Three batteries lie on a tray and slide as one cartridge into a steel case. This part covers their tabs and leads and clamps them down. 8,000 a year.

Sizes: back from the tray's front edge, x from its middle, up from its deck.
- Tray: 203 x 262 mm, rear corners narrowed by 3.5 mm over the last 12. Battery tops are 65 up, give or take 1.
- Screws for plastics, 2.9 mm, come up through the deck at x 0, 9 back, and x ±89, 159.5 back. Gaps between batteries there are 12 and 14 mm. Live tabs stand 5 mm into them, the nearest 13.6 back and at x 84.4.
- The case's cover is 77.8 up. The cartridge may tip only slightly as it slides. A door flange hangs to 75.5 up over the first 5.9 mm.
- A grille peg enters 4.1 mm at x 2, 61 up.
- Fuse holder below the lid: ear at x -75, 250 back, 56 up.
- Pull strap, 20 mm wide, on top: screw at x -64, 159.5 back. Its fold stands 9 mm high.

Live tabs and leads need an insulating cover, so the lid is moulded in ABS V0. A 2 mm deck lies on the batteries, with an 8 mm rim round their upper edges.

Three posts, 63.5 mm long, reach down between the batteries nearly to the tray, where the screws pull the two together. They are 8 mm thick at the root, which fits both gaps and passes the tabs by 0.8 mm. They are hollow with walls of about 1.2 mm, because solid posts would cool slowly and leave sinks in the deck. Only the last 9.5 mm is closed, round the screw's pilot hole.

Posts of 65 mm, as long as the batteries are high, would meet the tray's deck first and leave batteries of 64 lying 1 mm loose. At 63.5 mm they end 0.5 to 2.5 mm above the deck as the batteries vary, so the screws always pull the lid onto the batteries. Screws 9.5 mm long still reach 5 mm into the posts when the batteries are 66.

Four skids on top are 9.1 mm high and end 76.1 mm up, 1.7 mm under the cover, or 0.7 to 2.7 as the batteries vary. The cartridge can rise by no more than that, and the strap's fold lies sheltered between them. They start 8 mm back, behind the door's flange, and their ends are ramped.

Skids of 9.6 mm would leave only 0.2 mm over batteries of 66. That is too little: the height of a bent case alone varies by about 0.3, so such a cartridge could jam. At 9.1 mm the skids leave 0.7 mm there, and they still stand 0.1 mm higher than the strap's fold.

A 12 mm gap in the front rim lets the grille's peg in. Bosses 9 mm high take the screws of fuse holder and strap.

The part in build123d (millimetres):

```python
"""Cartridge lid. Covers tabs and leads, and clamps the batteries to the tray by three hollow posts.

Drawn upside down: z = 0 lies on the battery tops, z runs down to the tray, and x has the opposite sign to the brief's.
"""

from build123d import *

WALL = 2
DRAFT = 0.6
CELL_W = 65
TRAY_W = 203
TRAY_L = 262
TRAY_WALL = 1.4
RUNNER_PITCH = 54
RUNNER_L = 246
CHANNEL = 12
LEAD_IN, LEAD_L, LID_RIM, SKID_H = 3.5, 12, 8, 9.1  # the lid's skids run 1.7 under the cover
POST_D, POST_WALL, CROSS_Y = 8, 1.2, 159.5
POST_L = CELL_W - 1.5  # stays off the tray even when the batteries are 1 lower, so that the screws clamp them
LID_POSTS = [(0, 9), (-89, CROSS_Y), (89, CROSS_Y)]  # they also narrow the ends of the gaps, where the leads run
PLUG_X = -75
BOSS_D = 6.4
BOSS_H = 9
PILOT = 2.3
PILOT_L = 9.5
INLINE_Y = 250
STRAP_X = -64
UNDER = (Align.CENTER, Align.CENTER, Align.MAX)


def across(y):
    """A section plane at y, drawn in (x, z), that extrudes toward the front."""
    return Plane.XZ.offset(-y)


def pilots(places, depth=PILOT_L):
    """Drafted holes for tapping screws."""
    with Locations(places):
        Cone(PILOT / 2 - 0.05, PILOT / 2 + 0.05, depth, align=UNDER, mode=Mode.SUBTRACT)


def cartridge_shell(rim_h, runner_h):
    """What tray and lid share: a deck under z = 0, a rim that narrows at the rear, and ramped runners."""
    half = [(TRAY_W / 2, 0), (TRAY_W / 2, TRAY_L - LEAD_L), (TRAY_W / 2 - LEAD_IN, TRAY_L)]
    with BuildSketch() as outline:
        Polygon(*half, *[(-x, y) for x, y in reversed(half)], align=None)
        inside = offset(amount=-TRAY_WALL, mode=Mode.PRIVATE)
        fillet(outline.vertices(), TRAY_WALL)
    with BuildPart() as runner:
        with BuildSketch(Plane.YZ), Locations((TRAY_L / 2, -WALL)):
            Polygon((RUNNER_L / 2, 0), (-RUNNER_L / 2, 0), (LEAD_L - RUNNER_L / 2, -runner_h), (RUNNER_L / 2 - LEAD_L, -runner_h), align=None)
        extrude(amount=WALL / 2, both=True)
        draft(runner.faces().filter_by(Axis.X), Plane.XY.offset(-WALL), -1)
    with BuildPart() as shell:
        extrude(outline.sketch - inside, amount=rim_h)
        draft(shell.faces().filter_by(Axis.Z, reverse=True), Plane.XY, DRAFT)
        extrude(outline.sketch, amount=-WALL)
        with GridLocations(RUNNER_PITCH, 0, 4, 1):
            add(runner)
    return shell.part


with BuildPart() as lid:
    add(cartridge_shell(LID_RIM, SKID_H))
    with BuildSketch(across(WALL)):  # clears the grille's upper peg
        Trapezoid(CHANNEL, LID_RIM + 1, 95, align=(Align.CENTER, Align.MIN))
    extrude(amount=WALL, mode=Mode.SUBTRACT)
    with BuildSketch(), Locations(LID_POSTS):
        Circle(POST_D / 2)
    extrude(amount=POST_L, taper=DRAFT)
    with BuildSketch(Plane.XY.offset(-WALL)), Locations(LID_POSTS):
        Circle(POST_D / 2 - POST_WALL)
    extrude(amount=WALL + POST_L - PILOT_L, taper=DRAFT, mode=Mode.SUBTRACT)
    with BuildSketch(), Locations((-STRAP_X, CROSS_Y), (-PLUG_X, INLINE_Y)):
        Circle(BOSS_D / 2)
    extrude(amount=BOSS_H, taper=1)
    pilots([*[Pos(*at, POST_L) for at in LID_POSTS], Pos(-PLUG_X, INLINE_Y, BOSS_H), Pos(-STRAP_X, CROSS_Y, -WALL) * Rot(180, 0, 0)])

result = lid.part
```
